This pin locks a folding drone arm in its level position. Measure from the flank of the arm's tongue, outward along the pin.

The tongue has a tapered seat, 8° a side and 4.57 mm wide at its mouth, set 0.15 mm off the pin's axis so that the pin wedges on one side. The pin should seat 2.3 mm deep and be able to go 1.1 mm deeper as things wear. It slides in a 4.5 mm bore from 0.95 to 16 mm. A 2.7 mm hole then leads out to 17.35 mm.

A spring, 4.2 mm outside and 3.2 mm inside, pushes from the bore's floor at 16 mm. It is 7 mm long while the pin rides on the flank. A knob with a 2.5 mm bore is pressed on from 20.75 to 25.75 mm in that same position. Pulling must end 0.8 mm clear of the flank.

Side load is 300 N, in dust. Make 1,800 a year.

All the pin's features are round and on one axis, so it is turned in one piece from stainless 303, which cuts well and doesn't rust in a dusty bore.

The nose is a 3 mm long cone of 8° a side, matching the seat. At that angle ordinary friction keeps a side load from driving the pin out. Behind it a 6 mm shank of 4.47 mm runs in the bore with 0.03 mm of play.

The 300 N acts about 2.1 mm from the bore's mouth: 630 N·mm on the 4.47 mm shank is 72 MPa, well under the steel's yield.

The shank's shoulder, 9 mm from the tip, takes the spring. A 3 mm collar inside the coils ends 15.2 mm from the tip and meets the bore's floor after 0.8 mm of pull, so the collar and not the spring ends the stroke. The stem is 2.52 mm for the press fit, and the whole pin is 25.75 mm long.

The part in CadQuery (millimetres):

```python
"""Lock pin. Rides on the flank of a folded tongue, and springs into its seat when the arm is level; the collar ends the pull."""

from math import radians, tan
import cadquery as cq

RUN_FIT = 0.03
TONGUE_W = 13.3
LOCK_D = 4.5
LOCK_CONE_L = 3
LOCK_TAPER = 8
LOCK_SHANK_L = 6
LOCK_SEATED, LOCK_TAKE_UP, LOCK_PULL = 2.3, 1.1, 0.8  # from the tongue's flank: into the seat, further for wear, and back by hand
SPRING_L = 7
LOCK_COLLAR_D = 3
LOCK_STEM_D = 2.5
LOCK_BOSS_END = 24
LOCK_KNOB_L = 5
LOCK_KNOB_Y = LOCK_BOSS_END + LOCK_SEATED + LOCK_TAKE_UP
LOCK_L = LOCK_KNOB_Y + LOCK_KNOB_L - TONGUE_W / 2
PRESS = 0.02


def half_section(points):
    """Half the section of a round piece, from (radius, z) points."""
    return cq.Workplane("XZ").polyline(points).close()


LOCK_R = (LOCK_D - RUN_FIT) / 2


def cone_radius(from_tip):
    return LOCK_R - (LOCK_CONE_L - from_tip) * tan(radians(LOCK_TAPER))


SHOULDER, STEM_R = LOCK_CONE_L + LOCK_SHANK_L, (LOCK_STEM_D + PRESS) / 2
LOCK_NOSE = [(cone_radius(0) - 0.2, 0), (cone_radius(0.2), 0.2), (LOCK_R, LOCK_CONE_L), (LOCK_R, SHOULDER)]
LOCK_STEM = [
    (LOCK_COLLAR_D / 2, SHOULDER), (LOCK_COLLAR_D / 2, SHOULDER + SPRING_L - LOCK_PULL), (STEM_R, SHOULDER + SPRING_L - LOCK_PULL),
    (STEM_R, LOCK_L - 0.6), (STEM_R - 0.2, LOCK_L)]
points = [(0, 0), *LOCK_NOSE, *LOCK_STEM, (0, LOCK_L)]

result = half_section(points).revolve(360, (0, 0, 0), (0, 1, 0))
```
